We need the tilting body of a gimbal camera. It holds the camera and is its only cooler: 1.5 W, air up to 40 °C, sometimes standing still. Datum: where tilt and roll axes cross; lens toward −y, x along the tilt axis.

- Camera board: 20 x 20 mm, back face at y = 3.2; a thermal pad squeezed to 0.8 mm goes behind it.
- Front bezel: 32 x 29 mm, meets you at y = −9; two screws from below at (±3.5, −5.5).
- Motor at +x: 16 mm rotor, face at x = 17.5, three M1.6 on an 8 mm circle.
- Bearing at −x: 13 mm outside, from x = −14.2 to −19.2. The camera's lead leaves through it.
- A fixed lug beside the bearing, 3 mm wide, points straight up (+z), reaches 8 mm from the axis and in to x = −19.5. Tilt runs 120° down to 80° up; stop 3° beyond.
- Fork: inner faces x = ±21.5, rear at y = 21.5.

200 a year.

Cooling settles the material. A plastic body would trap the 1.5 W, so I mill this from 6061, which also gives true seats for motor and bearing.

A square boss, 10 x 10 mm, grows from the back wall to y = 4.0, just touching the squeezed pad. Through a pad of 5 W/m K the loss is 1.5 x 0.0008 / (5 x 0.0001) = 2.4 K. The outside that air can reach, some 3,400 mm², then runs perhaps 1.5 / (12 x 0.0034) = 37 K over still air, at 12 W/m² K, to be tested.

The body is 29.6 x 27.4 mm with 1.3 mm walls and a 1.8 mm back. It ends at y = 15.5, so it turns clear of the fork behind; the edge there is rounded by 3 mm. A 20 mm drum across it reaches x = ±20.7, 0.8 mm from each fork arm. The drum carries a 16.03 mm seat for the rotor and a 13.03 mm one for the bearing, with an 11.6 mm way for the lead.

Outside the bearing, an arc-shaped track 1.5 mm deep receives the lug; its ends are the tilt stops.

CAD program (build123d, mm):

```python
"""Camera housing. It is the camera's heat sink: a boss reaches the back of the sensor's board."""

import math
from build123d import *

GAP = 0.3
HEAT_GAP = 0.8
DRUM_D = 20
SERVO_D = 16
SERVO_L = 9
ROTOR_PCD = 8
SERVO_PILOT = SERVO_D + 0.03
M16_FREE = 1.8
PITCH_FACE = 17.5
PITCH_RANGE = (-120, 80)
OVERRUN = 3
HEAD, HEAD_CORNER, HEAD_Y, HEAD_DRUM, HEAD_BLEND = (29.6, 27.4), 8, (-9, 15.5), 20.7, 2
HEAD_WALL, HEAD_BACK, HEAD_EDGE, HEAD_BOSS, HEAD_WAY = 1.3, 1.8, 3, 10, 11.6
BEZEL = (32, 29)
BEZEL_SCREWS = [(-3.5, -5.5), (3.5, -5.5)]
CAMERA_Y = 2
CAMERA_T = 1.2
IDLER = (6, 13, 5)
IDLER_BORE = 13.03
IDLER_SUNK = 1.5
STOP_LUG, STOP_R, STOP_LEAD = 3, 7.5, 4  # the pitch stop's lug and its track, whose round ends reach 4 degrees past the lug's middle
CUT = Mode.SUBTRACT


def rod(d, start, end, mode=Mode.ADD):
    """A cylinder between two points."""
    way = Vector(end) - Vector(start)
    add(Solid.make_cylinder(d / 2, way.length, Plane(start, z_dir=way)), mode=mode)


def post(d, z0, z1, at=((0, 0),), mode=Mode.ADD):
    """Upright cylinders."""
    add([Solid.make_cylinder(d / 2, z1 - z0, Plane((x, y, z0))) for x, y in at], mode=mode)


def block(xs, ys, zs, mode=Mode.ADD):
    """A box between two values on each axis."""
    add(Solid.make_box(*(abs(b - a) for a, b in (xs, ys, zs)), Plane((min(xs), min(ys), min(zs)))), mode=mode)


def across(y):
    """The plane at y, with the piece's x and z as its axes; it faces forward."""
    return Plane.XZ.offset(-y)


def ring_of(pcd, first, count=3):
    return [(pcd / 2 * math.cos(a), pcd / 2 * math.sin(a)) for a in (math.radians(first + k * 360 / count) for k in range(count))]


def frame_at(origin, z_dir, x_dir=None):
    return Location(Plane(origin, x_dir=x_dir, z_dir=z_dir))


PITCH_SEAT = frame_at((PITCH_FACE, 0, 0), (1, 0, 0), (0, -1, 0))
IDLER_SEAT = frame_at((-PITCH_FACE, 0, 0), (-1, 0, 0), (0, -1, 0))
ROTOR_SCREWS = ring_of(ROTOR_PCD, 0)
AXLE_NECK = HEAD_DRUM - IDLER_SUNK - PITCH_FACE
STOP_TRACK = (90 - PITCH_RANGE[1] - OVERRUN - STOP_LEAD, PITCH_RANGE[1] - PITCH_RANGE[0] + 2 * (OVERRUN + STOP_LEAD))  # start and sweep
HEAD_ROOM, HEAD_BOSS_Y = [size - 2 * HEAD_WALL for size in HEAD], CAMERA_Y + CAMERA_T + HEAT_GAP

(w, h), (front, back) = HEAD, HEAD_Y
with BuildPart() as part:
    with BuildSketch(across(-back)):
        RectangleRounded(w, h, HEAD_CORNER)
    extrude(amount=-2 * back)
    fillet(part.edges().group_by(Axis.Y)[-1], HEAD_EDGE)
    rod(DRUM_D, (-HEAD_DRUM, 0, 0), (HEAD_DRUM, 0, 0))
    fillet(part.edges(Select.NEW), HEAD_BLEND)
    # the front ends at the bezel, and beside it at the drums
    block((-BEZEL[0] / 2 - GAP / 2, BEZEL[0] / 2 + GAP / 2), (-back, front), (-h, h), CUT)
    block((-w, w), (-back, -DRUM_D / 2), (-h, h), CUT)
    with BuildSketch(across(front)):
        RectangleRounded(*HEAD_ROOM, HEAD_CORNER - HEAD_WALL)
    extrude(amount=front - back + HEAD_BACK, mode=CUT)
    block((-HEAD_BOSS / 2, HEAD_BOSS / 2), (HEAD_BOSS_Y, back), (-HEAD_BOSS / 2, HEAD_BOSS / 2))
    # the pitch rotor's seat, the idler bearing's and the track of the stop's lug
    with Locations(PITCH_SEAT):
        post(SERVO_PILOT, 0, SERVO_L, mode=CUT)
        post(M16_FREE, HEAD_ROOM[0] / 2 - PITCH_FACE, 0, ROTOR_SCREWS, CUT)
    rod(HEAD_WAY, (-HEAD_DRUM, 0, 0), (-HEAD_BOSS, 0, 0), CUT)
    rod(IDLER_BORE, (-HEAD_DRUM, 0, 0), (IDLER_SUNK + IDLER[2] - HEAD_DRUM, 0, 0), CUT)
    with BuildSketch(Plane(IDLER_SEAT).offset(AXLE_NECK)):
        with BuildLine():
            track = CenterArc((0, 0), STOP_R, *STOP_TRACK)
        SlotArc(track, STOP_LUG)
    extrude(amount=IDLER_SUNK, mode=CUT)
    post(1.9, -h / 2, -HEAD_BOSS, BEZEL_SCREWS, CUT)

result = part.part
```
